On each side of a wheeled gait trainer, a rail joins the base runner to the upright post and gives the patient something to lean on, with up to 450 N downwards on its level run. Taking the corner between the runner's top and the post's front face as datum, the rail stands on the runner 558 mm ahead and meets the post 648 mm up, both being 40 mm square steel tubes in one vertical plane; a hand rail is welded on top 475 mm ahead, and a hoop joins the front leg 475 mm up. An armrest moves up and down inside, its outer face 41 mm from that plane, and a 25 mm finger gap must remain; 200 rails are needed a year for indoor use.

The armrest settles the width: 41 − 25 leaves 16 mm from the centre plane, so the tube can be 32 mm across and no more. That also grips well and leaves 4 mm on each side of the 40 mm tubes for the weld.

I bend it from one length of S235 tube with a 1.5 mm wall, which welds to its neighbours and needs no joint at the corner. Treated as a simple beam, the level run sees 450 × 558 / 4 = 63 Nm, or 60 MPa.

The single bend has an 80 mm centreline radius. The level run therefore stays straight to 478 mm, just past the hand rail's centre at 475. The front leg is straight to 568 mm, well above the hoop. Both ends are cut square, since they meet flat faces. Their welds shut the tube, and without a vent the heated air would blow through the last bead. A 4 mm hole in the underside of the level run, 40 mm from the post, lets it out; it is drilled before welding.

The part in build123d (millimetres):

```python
"""Side rail. The origin is the middle of the front leg's foot on the runner, 558 mm ahead of the brief's datum; y runs back to the post, z up."""

from build123d import *

TUBE = 40
CASTOR_TOP = 100
CASTOR_PAD = (70, 82, 10)
DECK = CASTOR_TOP + CASTOR_PAD[2] + TUBE  # top of the runners
RAIL_D, RAIL_WALL, RAIL_R = 32, 1.5, 80
RAIL_Y, RAIL_Z = -578, 798
VENT_HOLE, VENT_IN = 4, 40  # diameter, and distance from the post
SIDE_RAIL_PATH = [(0, 0), (0, RAIL_Z - DECK), (-TUBE / 2 - RAIL_Y, RAIL_Z - DECK)]
path = SIDE_RAIL_PATH
radius = RAIL_R
diameter = RAIL_D
wall = RAIL_WALL

with BuildPart() as tube:
    with BuildLine(Plane.YZ) as centre:
        FilletPolyline(*path, radius=radius)
    with BuildSketch():
        Circle(diameter / 2)
        Circle(diameter / 2 - wall, mode=Mode.SUBTRACT)
    sweep(path=centre.line)
    with Locations((0, path[-1][0] - VENT_IN, path[-1][1] - diameter / 2)):  # in the underside; lets the air out during welding
        Hole(VENT_HOLE / 2, 2 * wall)

result = tube.part
```
